In a chain drive, an idler wheel's bearing is clamped by an M12 bolt between two 3 mm steel walls, and this piece fills the 20 mm between the bearing and one of them. The bearing's inner ring is 12 mm in bore and 18 mm outside; the wall has an upright slot 13 mm wide, in which the bolt is moved to set the chain. The bolt is tightened to 60 N m, about 25 kN, and its grip alone holds the idler against up to 4.8 kN from the chain. Sand and damp get in at times. The yearly quantity is 1,200.

Two faces decide this piece. At the bearing it may touch only the inner ring, so it is 18 mm across. At the wall it must bridge a 13 mm slot. An 18 mm face would rest on about 43 mm² there, and 25 kN would press the sheet with over 580 MPa and crush it. A flange of 24 mm rests on about 156 mm²: 160 MPa, which S235 sheet bears.

The flange is 4 mm thick and the whole piece 20 mm long. The bore is 12.5 mm, so the bolt slides through easily. Between bore and outside, 132 mm² of steel carries the clamping force at 190 MPa.

It is a short round part in some number, so it is turned, drilled and parted from free-cutting bar, which leaves clean square ends. The bearing end has a 0.3 mm chamfer. Zinc plating keeps off rust without the soft layer that paint would put under a clamped face.

The model, in FreeCAD:

```python
"""Idler spacer."""

import FreeCAD as App
import Part
from FreeCAD import Vector

TUB_T = 3
INNER_X = 178  # bay side of the inner walls
CHAIN_X = {1: 231, -1: 207}  # front and rear chain
IDLER_W = 12
SLEEVE_D, SLEEVE_BORE, SLEEVE_FLANGE = 18, 12.5, (24, 4)
SPACER_L = CHAIN_X[-1] - IDLER_W / 2 - INNER_X - TUB_T


def idler_sleeve(length):
    """Its flange, on z = 0, bridges a wall's slot; one bolt clamps this piece, the bearing's inner ring and a longer piece of the same form between the inner wall and the wall facing it."""
    sleeve = Part.makeCylinder(SLEEVE_D / 2, length)
    top = [e for e in sleeve.Edges if abs(e.CenterOfMass.z - length) < 1e-4]
    sleeve = sleeve.makeChamfer(0.3, top)
    sleeve = sleeve.fuse(Part.makeCylinder(SLEEVE_FLANGE[0] / 2, SLEEVE_FLANGE[1]))
    bore = Part.makeCylinder(SLEEVE_BORE / 2, length + 2, Vector(0, 0, -1))
    return sleeve.cut(bore).removeSplitter()


def make_idler_spacer():
    return idler_sleeve(SPACER_L)


result = make_idler_spacer()
Part.show(result)
```
